- Joint bush of a crawler chain. The sprocket's teeth push on its middle, and a pin swings inside it.
- Datum: the chain's middle plane, measured to both sides.
- Two links with 42 mm bores are pressed on it from 22 to 42 mm.
- Pin: 28 mm, fixed in the next links.
- Those links have counterbores of 43 mm that start at 44 mm and end in a floor at 50 mm. The joint needs 0.5 mm of end play in all.
- A ring seal, 35.4 × 43 mm and 4.6 mm high when free, sits in each counterbore and must be squeezed by 15 to 20%.
- The sprocket is 36 mm wide and pushes with up to 92 kN. Its cast tooth gaps widen by 2° from the middle to both faces, so a new tooth bears at its middle.
- Sand and mud outside, grease inside.
- 7,800 a year.

The outside rubs on sprocket teeth and the bore on the pin, yet the bush must bend without cracking. So it is turned from 16MnCr5 tube and case hardened, which leaves a tough core, then ground outside.

A new tooth bears at its middle, 32 mm from the middle of each link. With 46 kN at each link, the bush then sees about 1.47 kNm, or 254 MPa, well below the core's yield point of roughly 600 MPa. As the tooth wears in, the load spreads over its width and the stress falls toward 182 MPa. It is ground to 42.08 mm for a press fit in the links. The 28.4 mm bore leaves the pin free.

Each end has a step. A nose, 35 mm across and 3.5 mm long, reaches to 49.75 mm, so 0.25 mm of play remains at each counterbore's floor and the nose takes the side load there. The shoulder behind it stands at 46.25 mm and leaves the seal 3.75 mm, an 18% squeeze, while the joint is central. Pushed to one side, the joint leaves 3.5 mm at one end and 4 mm at the other: 24% and 13%, outside the 15 to 20%. Moving the shoulder can't mend this, for the play alone is 11% of the seal's height, and 15 to 20% leaves room for only 5%, or 0.23 mm. So no bush meets both needs, and the lead engineer has to choose before any are made: a seal of the same size that works from 0.6 to 1.1 mm of squeeze, or end play of at most 0.23 mm. The seal is the simpler way, for it leaves this bush as it is; less play takes a longer nose, and links pressed on more exactly. A 0.8 mm radius eases the nose's root.

The part in build123d (millimetres):

```python
"""Track bush."""

from build123d import *

LEAD = 1  # chamfer round each shoulder, which leads the bush into its links
BUSH_D = 42
BUSH_BORE = 28.4
CHAIN_PRESS = 0.08
SEAL_POCKET_Z = 50
JOINT_PLAY = 0.5
BUSH_NOSE_D = 35
BUSH_NOSE = 3.5
BUSH_NOSE_R = 0.8
BUSH_HALF = SEAL_POCKET_Z - JOINT_PLAY / 2
BUSH_SHOULDER = BUSH_HALF - BUSH_NOSE


def outline(points, corner=0, plane=Plane.XY):
    with BuildSketch(plane) as sketch:
        Polygon(*points, align=None)
        if corner:
            fillet(sketch.vertices(), corner)
    return sketch.sketch


def turned(profile):
    """The body that a profile of (radius, z) sweeps about Z."""
    with BuildPart() as body:
        revolve(outline(profile, plane=Plane.XZ), Axis.Z)
    return body.part


def both_ways(half):
    """A profile's half at +z, followed by its mirror image."""
    return half + [(r, -z) for r, z in reversed(half)]


BUSH_R = (BUSH_D + CHAIN_PRESS) / 2


def bush_end(r):
    """From the outside over the shoulder for the seal's lip to the nose, which takes the side load on the counterbore's floor, in grease."""
    return [(r, BUSH_SHOULDER - LEAD), (r - LEAD, BUSH_SHOULDER), (BUSH_NOSE_D / 2, BUSH_SHOULDER), (BUSH_NOSE_D / 2, BUSH_HALF), (BUSH_BORE / 2, BUSH_HALF)]


def nose_roots(body):
    return body.edges().filter_by(GeomType.CIRCLE).filter_by(lambda e: abs(e.radius - BUSH_NOSE_D / 2) + abs(abs(e.arc_center.Z) - BUSH_SHOULDER) < 0.01)


with BuildPart() as bush:
    add(turned(both_ways(bush_end(BUSH_R))))
    fillet(nose_roots(bush), BUSH_NOSE_R)

result = bush.part
```
